- Job: lets cutting fume into a side duct of a laser cutter's bed and keeps scrap out. It comes off so that the duct can be raked clean.
- Neighbour: an upright 3 mm steel wall with an opening 500 long x 80 high, corner radius 10. Datum is the opening's centre.
- Two M5 threads in the wall, on the horizontal centreline, 268 to each side.
- Flat wall available: 660 long, 116 high, about the same centre, between the sloping funnel plates that meet the wall.
- Must stop pieces wider than 10 mm and leave at least 5000 mm² open.
- Environment: hot slag and sparks falling past its face, and metal dust.
- Load: knocks from falling offcuts.
- Quantity: 1600 a year.

The grille has to pass air, stop scrap and survive hot slag. A flat plate of 3 mm S235, laser-cut and painted, does this without tooling.

It measures 560 x 104, so it laps the opening by 30 at the ends and 12 above and below. The end laps make room for the two 5.5 mm screw holes at ±268.

Ninety-six round holes of 9 mm stand in four rows of 24, at 20 pitch both ways. They stop any piece wider than 10 mm, whichever way it comes. Upright slots of 55 x 8 would stop lumps of 10 mm, but a scrap of 3 mm sheet up to 54 wide can slip through such a slot edge-on. Each hole opens 63.6 mm², so together they give 6110 mm² against the 5000 asked. The 11 mm webs between them leave a stiff plate that takes knocks. The holes cover 469 x 69 and end 5.5 mm inside the opening's upper and lower edges, so none is covered by the wall. With only two screws to undo, it comes off quickly for raking.

The model, in build123d:

```python
"""Fume grille."""

from functools import cache
from build123d import *

RIGHT = (1, 0, 0)
SIDES = (1, -1)
UNDER_Z = (Align.CENTER, Align.CENTER, Align.MAX)
CLEAR = {3: 3.4, 4: 4.5, 5: 5.5, 6: 6.6, 8: 9, 10: 11}
LINER_T = 3
GRILLE_L = 560
GRILLE_H = 104
GRILLE_LAP = (30, 12)
GRILLE_SCREW = 268
GRILLE_HOLE = 9  # round, as a slot would pass flat scrap edge-on
GRILLE_PITCH = 20


def outline(plane, corners):
    """A closed outline on a plane; a third number rounds that corner."""
    with BuildSketch(plane) as sketch:
        with BuildLine():
            Polyline(*[corner[:2] for corner in corners], close=True)
        make_face()
        for x, y, *radius in corners:
            if radius:
                fillet(sketch.vertices().sort_by_distance((x, y, 0))[0], radius[0])
    return sketch.sketch


def along_x(corners, x0, x1, mode=Mode.ADD):
    """Extrudes an outline of (y, z) corners."""
    extrude(outline(Plane.YZ.offset(x0), corners), x1 - x0, dir=RIGHT, mode=mode)


def rect(u0, u1, v0, v1, *radius):
    return [(u0, v0, *radius), (u1, v0, *radius), (u1, v1, *radius), (u0, v1, *radius)]


def seats(points, way, frame=Location()):
    """Places on a face whose outward normal is way."""
    return [frame * Plane(point, z_dir=way).location for point in points]


def drill(points, way, d, depth):
    with Locations(*seats(points, way)):
        Cylinder(d / 2, depth, align=UNDER_Z, mode=Mode.SUBTRACT)


def row(length, pitch):
    """Evenly pitched places, centred on a length."""
    count = int((length - 20) // pitch) + 1
    return [(k - (count - 1) / 2) * pitch for k in range(count)]


@cache
def make_fume_grille():
    """Stands upright, out of the way of falling dross, and comes off for raking out the duct."""
    with BuildPart() as grille:
        along_x(rect(-GRILLE_L / 2, GRILLE_L / 2, -GRILLE_H / 2, GRILLE_H / 2, 6), -LINER_T, 0)
        holes = [(0, y, z) for y in row(GRILLE_L - 2 * GRILLE_LAP[0] - 20, GRILLE_PITCH) for z in row(GRILLE_H - 2 * GRILLE_LAP[1], GRILLE_PITCH)]
        drill(holes, RIGHT, GRILLE_HOLE, LINER_T)
        drill([(0, s * GRILLE_SCREW, 0) for s in SIDES], RIGHT, CLEAR[5], LINER_T)
    return grille.part


result = make_fume_grille()
```
